- One side board of the longer ladder in a children's folding climbing triangle. Indoors; 3,000 a year.
- Datum: the top rung's axis, 562 mm above the floor. Distances run down the leg's middle line, which stands at 59 degrees to the floor.
- Six rungs of 28 mm, at 0, 113, 226, 339, 452 and 565. Their ends reach 5 mm into the inner face. A 4 mm countersunk screw enters each from outside, 4 mm below its axis.
- A 12 mm plate lies on the outer face, held by two M6 bolts at 60 and 175 that reach 14 mm into the leg. Nothing of them may show inside. The plate's sloping edge runs 35 mm outside the middle line.
- The other ladder's leg comes within 47.5 mm of the middle line on the inner side. Fingers need 12 mm between them.
- Nothing may stand higher than 600 mm.
- Load: 500 N down on any rung, all on this leg, with a factor of 1.5.

The bolts settle the thickness. They need threads that stay hidden, so each gets an M6 x 13 insert in a blind 9.5 mm hole, 15 deep. In 18 mm plywood that leaves 3 mm of wood at the inner face.

The leg is 70 mm wide: flush with the plate's edge outside, and 12.5 mm from the other leg inside. Even 500 N at the foot, 257 mm out from the lower bolt, bends it at only 500 x 257 / 14,700 = 9 MPa.

Each rung sits in a 28.5 mm pocket, 5 deep, whose wall carries the weight. The 4.5 mm screw holes are countersunk outside and lie 4 mm off the rung's axis, so the rung can't spin.

The top is a half circle of 35 mm radius, which ends at 597 mm. The foot is cut to the floor, with the toe rounded to 18 mm and the heel to 12.

A CNC router works both faces; outline edges are rounded to 3 mm and lacquered.

The part in FreeCAD (millimetres):

```python
"""Long leg front."""

import math

import FreeCAD as App
import Part
from FreeCAD import Vector

LEG_T = 18
EDGE_R = 3  # on the outline edges of both faces; pockets and holes stay sharp
RUNG_D = 28
PLAY = 0.5  # in every housing and seat, before the coats
HOUSING = 5
POCKET_D = RUNG_D + PLAY
OFF_AXIS = 4  # a rung's screws stand off its axis, so that it can't spin in its pockets
SCREW_HEAD = 8
SCREW_HOLE = 4.5
APEX_Z, LEG_ANGLE, LEG_W = 562, 59, 70
TOE_R, HEEL_R = 18, 12
RUNG_PITCH, RUNG_COUNT = 113, 6  # every opening stays under the 89 mm torso probe of ASTM F1148
BOLTS_AT = (60, 175)
INSERT_HOLE, INSERT_DEPTH = 9.5, 15  # hardwood pilot for the M6 x 13 insert


def sin(degrees):
    return math.sin(math.radians(degrees))


def cos(degrees):
    return math.cos(math.radians(degrees))


LONG_RUNGS = [(k * RUNG_PITCH, 0) for k in range(RUNG_COUNT)]
LONG_SCREWS = [(x + OFF_AXIS, y) for x, y in LONG_RUNGS]
LEG_BOLTS = [(at, 0) for at in BOLTS_AT]


def rims(part):
    """The edges of a board's two faces."""
    return [e for e in part.Edges if abs(e.Vertexes[0].Z - e.Vertexes[-1].Z) < 1e-6]


def nearest_edge(part, point):
    return min(part.Edges, key=lambda e: e.CenterOfMass.distanceToPoint(point))


def leg(top, toe_side, rungs, screws, housing):
    toe, heel = ((APEX_Z + side * LEG_W / 2 * cos(LEG_ANGLE)) / sin(LEG_ANGLE) for side in (1, -1))
    edge = toe_side * LEG_W / 2
    start, end = Vector(top, edge, 0), Vector(top, -edge, 0)
    sides = Part.makePolygon([start, Vector(toe, edge, 0), Vector(heel, -edge, 0), end])
    arc = Part.Arc(end, Vector(top - LEG_W / 2, 0, 0), start).toShape()
    outline = Part.Wire(sides.Edges + [arc])
    board = Part.Face(outline).extrude(Vector(0, 0, LEG_T))

    toe_corner = Vector(toe, edge, LEG_T / 2)
    heel_corner = Vector(heel, -edge, LEG_T / 2)
    board = board.makeFillet(TOE_R, [nearest_edge(board, toe_corner)])
    board = board.makeFillet(HEEL_R, [nearest_edge(board, heel_corner)])
    board = board.makeFillet(EDGE_R, rims(board))

    for x, y in rungs:
        board = board.cut(Part.makeCylinder(POCKET_D / 2, housing, Vector(x, y, 0)))
    sink = SCREW_HEAD / 2 / math.tan(math.radians(90 / 2))
    for x, y in screws:
        board = board.cut(Part.makeCylinder(SCREW_HOLE / 2, LEG_T, Vector(x, y, 0)))
        board = board.cut(Part.makeCone(0, SCREW_HEAD / 2, sink, Vector(x, y, LEG_T - sink)))
    return board


result = leg(0, 1, LONG_RUNGS, LONG_SCREWS, HOUSING)
for x, y in LEG_BOLTS:
    result = result.cut(
        Part.makeCylinder(INSERT_HOLE / 2, INSERT_DEPTH, Vector(x, y, LEG_T - INSERT_DEPTH))
    )

Part.show(result)
```
